Users set the opening of these locking pliers by turning a screw with finger and thumb, often with wet or greasy hands. The screw runs in a steel M10 × 1.5 thread 12.5 mm long, which starts 0.5 mm inside the rear end of the handle.

Its tip pushes on the ball-shaped end of a strut: 7.8 mm radius, 7 mm wide, swinging in one plane. The handle's bore, 7.9 mm in radius, guides the ball and takes the strut's side thrust. Measured from the handle's rear end, the tip must work anywhere from 15.3 to 39.5 mm inside, with at least 10 mm of thread engaged. Thrust is 4.1 kN at the rated bite and may reach 6.8 kN after a hard squeeze. The setting mustn't creep. Both threads are plated. We need 200,000 a year.

At this volume the screw is cold headed from 23MnB4 wire, with the thread and knurl rolled, then hardened to class 10.9 and nickel plated. The thread is rolled undersize, to leave room for the nickel.

The shank is 50 mm long. With the tip 39.5 mm inside, the head still stands 10.5 mm off the handle. With the tip at 15.3 mm, 11.8 mm of thread is engaged. The full thread ends 3 mm short of the tip, which tapers to 8 mm for an easy start.

The tip is cupped to a radius of 8 mm, 0.2 mm more than the ball, so the strut centres itself and can still swing. At 6.8 kN the thread's stress area carries 6,800 / 58 = 117 MPa. The lead angle is 3 degrees, so friction keeps the setting.

The knob is 20 mm across and 9 mm long, with a diamond knurl 0.5 mm deep for wet fingers. That is 2.2 times the 9 mm wire, which heading can reach.

CAD program (FreeCAD, mm):

```python
"""Adjusting screw, along z: the knob's inner face is at z = 0 and the tip at z = 50.

The handle's rear end, from which the brief measures, lies between z = 10.5 (tip furthest in) and z = 34.7.
"""

import math

import FreeCAD as App
import Part
from FreeCAD import Vector

SHEET = 1.8  # the handle's wall
PLAY = 0.2
TUBE_R = 9.7
TAIL_R = TUBE_R - SHEET - 0.1  # the strut's ball end, 0.1 clear of the handle's bore
THREAD, PITCH, BLANK_D = 10, 1.5, 9
SCREW_L, TIP_D, TIP_L, CUP_R, CUP_DEPTH = 50, 8, 3, TAIL_R + PLAY, 0.8
KNOB_D, KNOB_L, KNOB_R = 20, 9, 1.2
KNURLS, KNURL_ROWS, KNURL_STEP, KNURL_DEPTH = 28, 5, 1.4, 0.5
NECK_R = 0.5


def quarter(start, centre, end):
    """Quarter circle from start to end."""
    middle = centre + (start + end - centre * 2) * math.sqrt(0.5)
    return Part.Arc(start, middle, end).toShape()


# one print of the knurl
base = [
    Vector(KNOB_D / 2 + 0.02, y, z)
    for y, z in [(-1, 0), (0, 0.1 - KNURL_STEP), (1, 0), (0, KNURL_STEP - 0.1)]
]
apex = Vector(KNOB_D / 2 - KNURL_DEPTH, 0, 0)
sides = [[base[i], base[(i + 1) % 4], apex] for i in range(4)]
faces = [Part.Face(Part.makePolygon(points + points[:1])) for points in [base] + sides]
diamond = Part.Solid(Part.Shell(faces))

knurl = Part.makeCompound([
    diamond.rotated(Vector(0, 0, 0), Vector(0, 0, 1), (row / 2 + i) * 360 / KNURLS).translated(
        Vector(0, 0, (row - (KNURL_ROWS - 1) / 2) * KNURL_STEP - KNOB_L / 2)
    )
    for row in range(KNURL_ROWS)
    for i in range(KNURLS)
])

p = [
    Vector(x, 0, z)
    for x, z in [
        (0, -KNOB_L),
        (KNOB_D / 2 - KNOB_R, -KNOB_L),
        (KNOB_D / 2, KNOB_R - KNOB_L),
        (KNOB_D / 2, -KNOB_R),
        (KNOB_D / 2 - KNOB_R, 0),
        (BLANK_D / 2 + NECK_R, 0),
        (BLANK_D / 2, NECK_R),
        (BLANK_D / 2, 2),
        (THREAD / 2, 2 * PITCH),
        (THREAD / 2, SCREW_L - TIP_L),
        (TIP_D / 2, SCREW_L),
        (0, SCREW_L),
    ]
]
profile = Part.Wire([
    Part.makePolygon(p[0:2]),
    quarter(p[1], Vector(p[1].x, 0, p[2].z), p[2]),
    Part.makePolygon(p[2:4]),
    quarter(p[3], Vector(p[4].x, 0, p[3].z), p[4]),
    Part.makePolygon(p[4:6]),
    quarter(p[5], Vector(p[5].x, 0, p[6].z), p[6]),
    Part.makePolygon(p[6:] + p[:1]),
])
screw = Part.Face(profile).revolve(Vector(0, 0, 0), Vector(0, 0, 1), 360)
cup = Part.makeSphere(CUP_R, Vector(0, 0, SCREW_L - CUP_DEPTH + CUP_R))

result = screw.cut(cup).cut(knurl)
Part.show(result)
```
